At the back of the robot's turning head the cable harness needs a fixed point before it loops round to the arm. Your bracket gives it one.

Count heights from the two machined pads on the deck, and distances backwards from a plane 312 mm behind the swing axis.

- Pads: 28 mm round, 27 mm back, 38 mm left and right of the centre line. They take M8 screws from above.
- Clamp: a bought saddle, 36 mm wide and 108 mm tall, on an upright face 5 mm back. Its two M5 screws sit at heights of 72 and 164 mm. A motor stands some 60 mm ahead of the plane, so nuts there would be awkward to hold. The clamp's rubber is 76 mm wide.
- The deck ends 53 mm back.

The harness runs level, from side to side, and tugs with up to 100 N in any direction as the head swings. Paint-shop air. 1,000 a year.

One upright face and one foot make an angle, so a single bend in 5 mm S235 sheet does it. Laser and press brake need no special tool at 1,000 a year.

The upright is 190 mm tall, 18 mm above the saddle's end. It is 110 mm wide at the foot, where it is bent most, and tapers from 60 mm up to 84 mm at the top, still wider than the clamp's rubber. A 100 N tug at 118 mm puts 11.8 N m on a section of 110 x 5 mm: 26 MPa.

The foot runs 42 mm back, under the clamp. That covers the pads and stays 11 mm inside the deck's end. The M5 holes are tapped in the sheet itself, since nuts would be awkward to hold beside the motor. Five millimetres is six turns of thread, enough for this load. Powder coating protects it.

The part in FreeCAD (millimetres):

```python
"""Tail bracket. y points up from the pads, z backwards from the plane 312 behind the swing axis; x = 0 is the centre line."""

import math
import FreeCAD as App
import Part
from FreeCAD import Vector

X, Y, Z = Vector(1, 0, 0), Vector(0, 1, 0), Vector(0, 0, 1)
GUARD_T, BEND_R = 5, 5
SADDLE_HOLES = 92
GUARD_FOOT = 42
TAIL_BRACKET_SIDE = [(-55, 0), (55, 0), (55, 60), (42, 190), (-42, 190), (-55, 60)]
TAIL_BRACKET_SCREWS = [(x, 339 - 312) for x in (-38, 38)]  # (x, z) in the foot
SCREW_CLEARANCE = 9  # M8
CLAMP_Y = 118
CLAMP_THREAD = 5


def outline(points):
    """A polygon."""
    return Part.Face(Part.makePolygon([Vector(x, y, 0) for x, y in [*points, points[0]]]))


def bent_section(x, height):
    """The section of the bent sheet, across the bend."""
    outside = BEND_R + GUARD_T

    def at(y, z):
        return Vector(x, y, z)

    def bend(radius, start, end):
        middle = outside - radius * math.sqrt(0.5)
        return Part.Arc(start, at(middle, middle), end).toShape()

    def line(start, end):
        return Part.LineSegment(start, end).toShape()

    a, b = at(outside, 0), at(height, 0)
    c, d = at(height, GUARD_T), at(outside, GUARD_T)
    e, f = at(GUARD_T, outside), at(GUARD_T, GUARD_FOOT)
    g, h = at(0, GUARD_FOOT), at(0, outside)
    return Part.Face(Part.Wire([
        line(a, b), line(b, c), line(c, d), bend(BEND_R, d, e),
        line(e, f), line(f, g), line(g, h), bend(outside, h, a),
    ]))


width = TAIL_BRACKET_SIDE[1][0] - TAIL_BRACKET_SIDE[0][0]
height = TAIL_BRACKET_SIDE[3][1]

# web and foot, bent from one sheet
sheet = bent_section(-width / 2, height).extrude(X * width)
blank = sheet.common(outline(TAIL_BRACKET_SIDE).extrude(Z * GUARD_FOOT)).removeSplitter().Solids[0]

# corners of the foot
corners = [e for e in blank.Edges
           if abs(e.CenterOfMass.z - GUARD_FOOT) < 0.01 and abs(abs(e.CenterOfMass.x) - width / 2) < 0.01]
blank = blank.makeChamfer(6, corners)

# deck screws through the foot, clamp screws tapped through the web
holes = [Part.makeCylinder(SCREW_CLEARANCE / 2, GUARD_T + 2, Vector(x, -1, z), Y) for x, z in TAIL_BRACKET_SCREWS]
holes += [Part.makeCylinder(CLAMP_THREAD / 2, GUARD_T + 2, Vector(0, CLAMP_Y + y, -1), Z)
          for y in (-SADDLE_HOLES / 2, SADDLE_HOLES / 2)]

result = blank.cut(holes)
Part.show(result)
```
